Upper shell of a small robot vacuum, 200,000 a year. It holds 10 g of dust and houses the fan. Datum: body centre on the floor, front +y, mm.

- Lower shell: six 2.2 mm screws from below at (±40, 57), (±69, -2), (±34, -61), seats 35.5 high.
- Side ring: shelf 45 high, bore radius 74.3; small screws at (0, ±72.3).
- Floor inlet: slot 43.2 x 6.2 at (0, 1), 6 high, in a socket 46 x 9 at its foot.
- Size 130 motor, upright at (0, -37): face 34.8 high, boss 6.1. Its 40 mm impeller spans 36.9 to 41.5 and moves 1.1 l/s, to leave at the rear.
- Fan cover, which carries the filter: lies 42.2 high; two 2.2 mm screws from above at (±29.3, -37).
- Lid: 97.6 wide, front edge y = 15.3, lies 46.5 high. Tabs 10 wide at x = ±30; side hooks at y = -38 catch 34 high.
- Button: 21 across at (0, 30.5).
- Below 42 high, other parts fill the space ahead of y = 14, except over the screws.
- A hand leans on it with 100 N.

Dirt, air and the lid all meet here, and every joint on the suction side would leak. So deck, dust chamber, inlet duct and fan housing are one ABS moulding with 1.5 mm main walls. All of it draws up or down without slides; the core reaches through the fan's outlet and the pockets for the lid's tabs.

The chamber is 75 mm wide and runs from y = 9 to y = -65. The duct stands on the floor inlet and rises to 25 mm, 14 mm above the chamber's floor, so dirt drops beside it and cannot run straight back.

Round the impeller the air channel is 11.2 mm deep, with a tongue as cut-off. The motor's face bears under a 1.3 mm roof, and a 6.2 mm bore centres its boss. That leaves 0.8 mm under the impeller.

A flange of 74 mm radius lies on the ring's shelf. Six posts carry a leaning hand's load down to the lower shell.

The part in CadQuery (millimetres):

```python
"""Top."""

import math
import cadquery as cq

WALL = 1.5
DRAFT = 1.0  # degrees, on walls
RIB_DRAFT = 0.6  # degrees, on ribs, posts and bores
LEAD_IN = 0.3
MOTOR_PLAY = 0.15  # round a motor's can
PILOT_D = 1.7
POST_D = 4.8
BELLY = 4.5
SEAM = 12
LEDGE = 46.5
DECK = 50
FLOOR, SHELF = BELLY + WALL, LEDGE - WALL
BODY_R = 80
FLANGE_R = 74
DECK_R = 70.5
TRIM_D = 1.4
TRIM_SINK = 0.5
TRIM_SCREWS = [(0, 72.3), (0, -72.3)]
CASE_SCREWS = [(s * x, y) for x, y in ((40, 57), (69, -2), (34, -61)) for s in (1, -1)]
CASE_SEAT = 34
LID_W, LID_FRONT, LID_CORNER, LID_GAP = 97.6, 15.3, 12, 0.4
LID_STEP, LID_STEP_W = 4, 37
TAB_X, TAB_W, TAB_L = 30, 10, 2.2
HOOK_Y = -38
HOOK_W = 8
HOOK_CATCH = 34
HOOK_ROOM = 3.4
HOOK_SLOT = (HOOK_Y - HOOK_W / 2 - 2.6, HOOK_Y + HOOK_W / 2 + 0.4)  # longer behind, where the hook swings through
MOUTH_LEAD = 0.7
LEAD_ANGLE = 30
BUTTON_AT = (0, 30.5)
BUTTON_D = 21
SURROUND_D = 26
BUTTON_COLLAR = 46.5
INLET_Y = 1
INLET_TOP = 25
DUCT_L = 43.2
DUCT_W = 6.2
DUCT_WALL = 1.2
BIN_W, BIN_FRONT, BIN_REAR, BIN_CORNERS, BIN_UNDER = 75, 9, -65, (8, 34), 9.5
FAN_AT, FAN_R, FAN_MOTOR_Z, FAN_TOP, OUTLET_W = (0, -37), 28, 34.8, 42.2, 34
SCROLL_FLOOR, FAN_LEDGE, FAN_SCREW_X, FAN_SHOULDER = 31, 0.8, 29.3, -44
FAN_SCREWS = [(s * FAN_SCREW_X, FAN_AT[1]) for s in (1, -1)]
IMPELLER_D = 40
MOTOR_D = 20.1
MOTOR_FLATS = 15.1
MOTOR_BOSS_D = 6.1


def lean(height, angle=RIB_DRAFT):
    """How far a drafted face moves over that height."""
    return abs(height) * math.tan(math.radians(angle))


def polar(r, degrees):
    return r * math.cos(math.radians(degrees)), r * math.sin(math.radians(degrees))


def drafted(sketch, wide, narrow, angle=DRAFT):
    """Extrudes a sketch from the height where it is widest to the height where it is narrowest."""
    return cq.Workplane("XY", origin=(0, 0, wide)).placeSketch(sketch).extrude(narrow - wide, taper=angle)


def revolved(*profile):
    """Revolves a profile of (radius, height) points about z."""
    return cq.Workplane("XZ").polyline(profile).close().revolve(360, (0, 0, 0), (0, 1, 0))


def post(d, start, end, angle=0):
    """A round post or hole of diameter d at its end, drafted wider toward its start."""
    return revolved((0, start), (d / 2 + lean(end - start, angle), start), (d / 2, end), (0, end))


def bore(d, mouth, end):
    """A straight hole with a lead-in at its mouth."""
    inward = math.copysign(LEAD_IN, end - mouth)
    return revolved((0, mouth), (d / 2 + LEAD_IN, mouth), (d / 2, mouth + inward), (d / 2, end), (0, end))


def pilot(mouth, end):
    """The drafted hole that a tapping screw cuts its thread in."""
    r, inward = PILOT_D / 2, math.copysign(LEAD_IN, end - mouth)
    return revolved((0, mouth), (r + LEAD_IN, mouth), (r, mouth + inward), (r - lean(end - mouth, RIB_DRAFT), end), (0, end))


def oblong(x0, x1, y0, y1):
    return cq.Sketch().push([((x0 + x1) / 2, (y0 + y1) / 2)]).rect(abs(x1 - x0), abs(y1 - y0)).reset()


def disc(d, flats):
    """A circle with two flats that face y."""
    return cq.Sketch().circle(d / 2).rect(d + 1, flats, mode="i").clean()


def slot(length, width):
    return cq.Sketch().slot(length - width, width)


def duct_outline(grow=0):
    """The inlet duct's bore at its foot."""
    return slot(DUCT_L + 2 * grow, DUCT_W + 2 * grow)


def lid_outline(grow, radius):
    """The lid's plan: stepped in front, and cut off behind by a circle about the body's centre."""
    half, front, inner = LID_W / 2 + grow, LID_FRONT + grow, LID_STEP_W / 2 - 0.4 * grow
    side = [(inner, front - LID_STEP), (inner + LID_STEP, front), (half, front), (half, -BODY_R)]
    points = side[::-1] + [(-x, y) for x, y in side]
    return (
        cq.Sketch()
        .polygon(points + points[:1])
        .vertices()
        .filter(lambda v: abs(v.Center().x) > half - 0.1 and v.Center().y > 0)
        .fillet(LID_CORNER + grow)
        .reset()
        .vertices()
        .filter(lambda v: abs(v.Center().x) < inner + LID_STEP + 0.1)
        .fillet(1.5)
        .reset()
        .circle(radius, mode="i")
    )


def bin_outline(grow=0):
    """The dust chamber's mouth."""
    return (
        oblong(-BIN_W / 2 - grow, BIN_W / 2 + grow, BIN_REAR - grow, BIN_FRONT + grow)
        .vertices(">Y")
        .fillet(BIN_CORNERS[0] + grow)
        .reset()
        .vertices("<Y")
        .fillet(BIN_CORNERS[1] + grow)
        .reset()
    )


def fan_outline(grow=0):
    """The fan housing, before the chamber's wall trims it: half round in front, with shoulders that meet that wall bluntly."""
    r, y, shoulder, back = FAN_R + grow, FAN_AT[1], FAN_SHOULDER + grow, -BIN_W - FAN_R
    return (
        cq.Sketch()
        .arc((r, y), (0, y + r), (-r, y))
        .segment((-r, shoulder))
        .segment((-BIN_W, shoulder))
        .segment((-BIN_W, back))
        .segment((BIN_W, back))
        .segment((BIN_W, shoulder))
        .segment((r, shoulder))
        .close()
        .assemble()
        .reset()
        .vertices()
        .filter(lambda v: abs(v.Center().x) < BIN_W / 2 and v.Center().y < y - 1)
        .fillet(3 - grow)
        .reset()
    )


def outlet_window():
    """The gap in the chamber's rear wall through which the fan blows."""
    return drafted(oblong(-OUTLET_W / 2, OUTLET_W / 2, BIN_REAR - 3, BIN_REAR + 4.5), BIN_UNDER - 1, FAN_TOP - 1.3, RIB_DRAFT)


def tab_window():
    """The pocket under the deck for one of the lid's tabs."""
    return drafted(oblong(-TAB_W / 2 - 0.4, TAB_W / 2 + 0.4, -0.2, TAB_L + 1), SHELF - 1, DECK - WALL - 0.4)


under, reach = DECK - WALL, LID_W / 2 + LID_GAP

fan_housing = drafted(fan_outline(lean(FAN_TOP - BIN_UNDER, DRAFT)), BIN_UNDER + 0.5, FAN_TOP)
for x, y in FAN_SCREWS:  # the screw posts stand outside the air channel
    fan_housing = fan_housing.union(post(POST_D, BIN_UNDER + 0.5, FAN_TOP, RIB_DRAFT).translate((x, y, 0)))
fan_housing = fan_housing.intersect(drafted(bin_outline(0.7), LEDGE, BIN_UNDER))

# a deep channel round the impeller; behind it is left a ledge for the cover
scroll = (
    drafted(fan_outline(-WALL + 0.2), FAN_TOP, SCROLL_FLOOR)
    .intersect(drafted(bin_outline(-FAN_LEDGE), LEDGE, BIN_UNDER))
    .cut(post(IMPELLER_D, SCROLL_FLOOR, FAN_MOTOR_Z + WALL - 0.2, DRAFT).translate((*FAN_AT, 0)))
)

motor_room = drafted(
    fan_outline(-WALL + lean(FAN_TOP - BIN_UNDER, DRAFT)), BIN_UNDER, SCROLL_FLOOR - WALL
).intersect(drafted(bin_outline(-FAN_LEDGE), BIN_UNDER, SCROLL_FLOOR))

# the volute's cut-off
tongue = (
    cq.Workplane("XY", origin=(*FAN_AT, SCROLL_FLOOR - 0.3))
    .moveTo(*polar(24.3, -3))
    .threePointArc(polar(23, -28), polar(22.2, -55))
    .offset2D(0.7)
    .extrude(1)
    .moveTo((24 + FAN_R - 0.5) / 2, -1.3)
    .rect(FAN_R - 0.5 - 24, 1.8)
    .extrude(1)
    .faces("<Z")
    .wires()
    .toPending()
    .extrude(FAN_TOP - SCROLL_FLOOR + 0.3, taper=RIB_DRAFT, combine=False)
)

top = revolved(
    (0, DECK), (DECK_R - 0.5, DECK), (DECK_R - 0.1, DECK - 0.4), (DECK_R, LEDGE), (FLANGE_R, LEDGE),
    (FLANGE_R, SHELF), (DECK_R - WALL, SHELF), (DECK_R - WALL - 0.1, under), (0, under),
)
top = top.union(drafted(lid_outline(LID_GAP + WALL, DECK_R - 0.7), under + 0.5, SHELF))  # the lid's seat
for x, y in CASE_SCREWS:
    top = top.union(post(POST_D, under + 0.5, CASE_SEAT + WALL, RIB_DRAFT).translate((x, y, 0)))
    top = top.cut(pilot(CASE_SEAT + WALL, SHELF - 0.5).translate((x, y, 0)))
top = top.cut(
    revolved((DECK_R, LEDGE), (FLANGE_R + 1, LEDGE), (FLANGE_R + 1, DECK), (DECK_R - 0.1, DECK), (DECK_R - 0.1, DECK - 0.4))
)
top = top.cut(drafted(lid_outline(LID_GAP + 0.05, FLANGE_R - 1), DECK, LEDGE))
top = top.union(drafted(bin_outline(WALL), SHELF + 0.5, BIN_UNDER))  # dust chamber
for s in (1, -1):  # exhaust baffles
    baffle = oblong(s * (OUTLET_W / 2 + 0.2), s * (OUTLET_W / 2 + WALL + 0.5), BIN_REAR + 5, -DECK_R + 0.7)
    top = top.union(drafted(baffle, SHELF + 0.5, SEAM + 4, RIB_DRAFT))
top = top.cut(drafted(bin_outline(), LEDGE, BIN_UNDER + WALL))
top = top.cut(drafted(bin_outline(MOUTH_LEAD), LEDGE, SHELF, LEAD_ANGLE))

# the inlet duct is one with the chamber's floor, and runs down to the base's bell mouth
inlet = (0, INLET_Y, 0)
top = (
    top.union(drafted(duct_outline(DUCT_WALL + 0.2), BIN_UNDER + 0.5, INLET_TOP, RIB_DRAFT).translate(inlet))
    .union(drafted(duct_outline(DUCT_WALL + lean(BIN_UNDER + 0.5 - FLOOR, DRAFT)), BIN_UNDER + 0.5, FLOOR).translate(inlet))
    .cut(drafted(duct_outline(), FLOOR, INLET_TOP, RIB_DRAFT).translate(inlet))
)

top = top.union(fan_housing).cut(scroll).cut(motor_room).cut(outlet_window()).union(tongue)
for x, y in FAN_SCREWS:
    top = top.cut(pilot(FAN_TOP, SCROLL_FLOOR).translate((x, y, 0)))

# seat for the size 130 motor: its face bears under the roof, and its boss is centred in it
fan = (*FAN_AT, 0)
mouth, funnel = FAN_MOTOR_Z - 4, 0.7
opening = 2 * (MOTOR_PLAY + funnel)
funnel_angle = math.degrees(math.atan(funnel / (FAN_MOTOR_Z - mouth)))
top = (
    top.cut(drafted(slot(2 * FAN_SCREW_X + 2.8, 2.8), BIN_UNDER, SCROLL_FLOOR - WALL, RIB_DRAFT).translate(fan))
    .cut(post(IMPELLER_D - 2 * WALL, SCROLL_FLOOR - WALL, FAN_MOTOR_Z, DRAFT).translate(fan))
    .union(drafted(disc(MOTOR_D + 4, MOTOR_FLATS + 4), FAN_MOTOR_Z + 0.5, mouth, RIB_DRAFT).translate(fan))
    .cut(drafted(disc(MOTOR_D + opening, MOTOR_FLATS + opening), mouth, FAN_MOTOR_Z, funnel_angle).translate(fan))
    .cut(bore(MOTOR_BOSS_D + 0.1, FAN_MOTOR_Z, FAN_MOTOR_Z + WALL).translate(fan))
)

for s in (1, -1):
    catch = oblong(s * reach, s * (reach + WALL), HOOK_SLOT[0] - 1, HOOK_SLOT[1] + 2)
    top = top.union(drafted(catch, SHELF + 0.5, HOOK_CATCH, RIB_DRAFT))  # catch for the lid's hook
    top = top.cut(drafted(oblong(s * (reach - HOOK_ROOM), s * (reach + 0.05), *HOOK_SLOT), SHELF, LEDGE, 0))
for s in (1, -1):
    top = top.cut(tab_window().translate((s * TAB_X, LID_FRONT, 0)))

# dished surround and guide collar
r = BUTTON_D / 2 + 0.35
surround = revolved((0, under + 0.5), (SURROUND_D / 2 + 1, under + 0.5), (r + WALL, BUTTON_COLLAR), (0, BUTTON_COLLAR))
dish = revolved(
    (0, DECK), (SURROUND_D / 2, DECK), (r + 0.5, DECK - 0.9), (r, DECK - 1.6), (r, BUTTON_COLLAR), (0, BUTTON_COLLAR)
)
top = top.union(surround.translate((*BUTTON_AT, 0))).cut(dish.translate((*BUTTON_AT, 0)))

for x, y in TRIM_SCREWS:
    top = top.cut(post(TRIM_D + 0.2, SHELF, LEDGE).translate((x, y, 0)))
    top = top.cut(post(2 * TRIM_D, LEDGE, LEDGE - TRIM_SINK).translate((x, y, 0)))

result = top
```
